At each upper corner of a clothes rack a fitting joins a hanging rail to its upright, pushed on by the buyer without tools, and also offers a place outside the upright where a hanger or light bag can't slide off. From the point where the two axes meet, the 16 mm rail comes in along x from the −x side and ends at x = +12, and the 16 mm upright comes from below and ends at z = −10 (both steel, with 0.06 mm of paint a side); a nut on the upright, backed off to let it slide, reaches z = −37.25 when the rail is lowest, and hanger hooks pass over at most 30 mm. Each fitting carries 54 N down and about 11 N m between rail and upright when the rack is pushed lengthwise; indoors, 400,000 a year.

Deep sockets matter most here, because the corner has to stay square. The rail sits 28 mm deep and the upright 27 mm, each on four low ribs that are 0.22 mm tight on the paint. The lower end stops at z = −37, just clear of the nut.

The body is 21.5 mm across, so hooks still pass over it. Taking the whole 11 N m at the rail socket's mouth, its thinnest ring, gives about 11,000 / 568 mm³ = 19 MPa, which PP can bear for a short push.

Outside the upright a stub runs on to x = 35. It leaves about 20 mm for a hook, and an oval lip rises nearly 7 mm above it to keep the hook on. Four shallow ring grooves run round the stub.

It is injection moulded, parted through both axes, with one core pull for each socket. The rail's core runs on into the stub, so that it isn't a solid lump.

CAD program (CadQuery, mm):

```python
"""Top tee."""

from math import cos, radians, sin, tan
import cadquery as cq

WALL, DRAFT, BORE_DRAFT = 2.2, 1, 0.6  # of the mouldings
UPPER_D = 16
SOCKET_PLAY = 0.5  # of the bore at its floor, over the bare tube
GRIP = 0.1  # of the ribs under the bare tube: 0.22 tight on the coat
CLOSE_PAIRS = (-18, 18, 162, 198)
GRIP_RIB_W, GRIP_RIB_H, GRIP_RIB_FLANK, LEAD_IN, MOUTH_EDGE = 1.8, 1, 25, 2.5, 0.1
TEE_D, TEE_IN, TEE_OUT, TEE_DROP, TEE_FLARE, TEE_BLEND_R = 21.5, 16, 35, 37, 0.2, 1
LIP_D, LIP_T, LIP_TOP, LIP_TOP_R, LIP_TOP_ARC, LIP_DOME, LIP_EDGE_R = 22, 4, 17.5, 7.5, 130, 0.5, 1.2
GROOVES, GROOVE_X, GROOVE_PITCH, GROOVE_R, GROOVE_DEPTH = 4, 15, 4, 1.2, 0.6
RAIL_END_X, TEE_FLOOR = 12, 10  # where rail and upright end in the tee
STUB_BORE_D, TEE_CORE_D = 14, 12


def slope(angle):
    return tan(radians(angle))


def turned(*corners):
    """A solid of revolution about z, from its (radius, z) corners."""
    return cq.Workplane("XZ").polyline(corners).close().revolve(360, (0, 0), (0, 1))


def tapered(r, z0, z1, draft):
    """A pin of radius r at z0 that widens by its draft toward z1."""
    return turned((0, z0), (r, z0), (r + abs(z1 - z0) * slope(draft), z1), (0, z1))


def bore_r(d, depth):
    """A socket's radius at its mouth."""
    return (d + SOCKET_PLAY) / 2 + depth * slope(BORE_DRAFT)


def socket(d, depth, ribs):
    """The room of a push-fit socket for a tube of diameter d, from its mouth at z = 0 up to its floor, with ribs at these angles from +x."""
    crest = (d - GRIP) / 2
    inner = GRIP_RIB_W / 2 - GRIP_RIB_H * slope(GRIP_RIB_FLANK)
    outer = GRIP_RIB_W / 2 + GRIP_RIB_H * slope(GRIP_RIB_FLANK)
    rib = (
        cq.Workplane("XY")
        .polyline([
            (crest - GRIP_RIB_H, -inner),
            (crest + GRIP_RIB_H, -outer),
            (crest + GRIP_RIB_H, outer),
            (crest - GRIP_RIB_H, inner),
        ])
        .close()
        .extrude(depth, taper=-BORE_DRAFT)
    )
    room = tapered(bore_r(d, 0), depth, 0, BORE_DRAFT)
    for angle in ribs:
        room = room.cut(rib.rotate((0, 0, 0), (0, 0, 1), angle))
    return room.union(turned((0, 0), (bore_r(d, depth) + MOUTH_EDGE, 0), (crest, LEAD_IN), (crest, depth), (0, depth)))


def tee_rooms():
    """The rail's socket, which goes on as the stub's hollow, and the upright's socket, cored through to it."""
    stub = tapered(STUB_BORE_D / 2, TEE_IN + TEE_OUT - WALL, TEE_IN + RAIL_END_X, BORE_DRAFT)
    rail = (
        socket(UPPER_D, TEE_IN + RAIL_END_X, CLOSE_PAIRS)
        .union(stub)
        .rotate((0, 0, 0), (0, 1, 0), 90)
        .translate((-TEE_IN, 0, 0))
    )
    upright = (
        socket(UPPER_D, TEE_DROP - TEE_FLOOR, CLOSE_PAIRS)
        .translate((0, 0, -TEE_DROP))
        .union(tapered(TEE_CORE_D / 2, 0, -TEE_FLOOR, DRAFT))
    )
    return rail, upright


def make_top_tee():
    r, middle = TEE_D / 2, TEE_OUT - LIP_T / 2

    belly_r = LIP_D / 2
    half = radians(LIP_TOP_ARC / 2)
    head_x, head_y = LIP_TOP_R * sin(half), LIP_TOP - LIP_TOP_R + LIP_TOP_R * cos(half)
    lip = (
        cq.Workplane("YZ", origin=(TEE_OUT - 2 * LIP_T, 0, 0))
        .moveTo(-belly_r, 0)
        .threePointArc((0, -belly_r), (belly_r, 0))
        .spline([(head_x, head_y)], tangents=[(0, 1), (-cos(half), sin(half))], includeCurrent=True)
        .threePointArc((0, LIP_TOP), (-head_x, head_y))
        .spline([(-belly_r, 0)], tangents=[(-cos(half), -sin(half)), (0, -1)], includeCurrent=True)
        .close()
        .extrude(3 * LIP_T)
    )
    # both faces are domed
    edge, reach = LIP_T / 2 - LIP_DOME, LIP_D / 2 + LIP_EDGE_R
    domes = (
        cq.Workplane("XY")
        .moveTo(middle - edge, -reach)
        .threePointArc((middle - LIP_T / 2, 0), (middle - edge, reach))
        .lineTo(middle + edge, reach)
        .threePointArc((middle + LIP_T / 2, 0), (middle + edge, -reach))
        .close()
        .extrude(TEE_D, both=True)
    )
    lip = lip.intersect(domes).faces("<X or >X").edges().fillet(LIP_EDGE_R)

    grooves = (
        cq.Workplane("XZ")
        .pushPoints([(GROOVE_X + k * GROOVE_PITCH, GROOVE_DEPTH - GROOVE_R - r) for k in range(GROOVES)])
        .circle(GROOVE_R)
        .revolve(360, (0, 0), (1, 0))
    )
    tee = (
        cq.Workplane("XZ")
        .polyline([(-TEE_IN, 0), (middle, 0), (middle, -r), (-TEE_IN, -r)])
        .close()
        .revolve(360, (0, 0), (1, 0))
        .cut(grooves)
        .union(turned((0, 0), (r - TEE_FLARE, 0), (r + TEE_FLARE, -TEE_DROP), (0, -TEE_DROP)))
    )
    # the seam between rail and upright
    near = r + TEE_BLEND_R
    tee = tee.edges(cq.selectors.BoxSelector((-near, -near, -near), (near, near, 0), boundingbox=True)).fillet(TEE_BLEND_R)
    rail, upright = tee_rooms()
    return tee.union(lip).cut(rail).cut(upright)


result = make_top_tee()
```
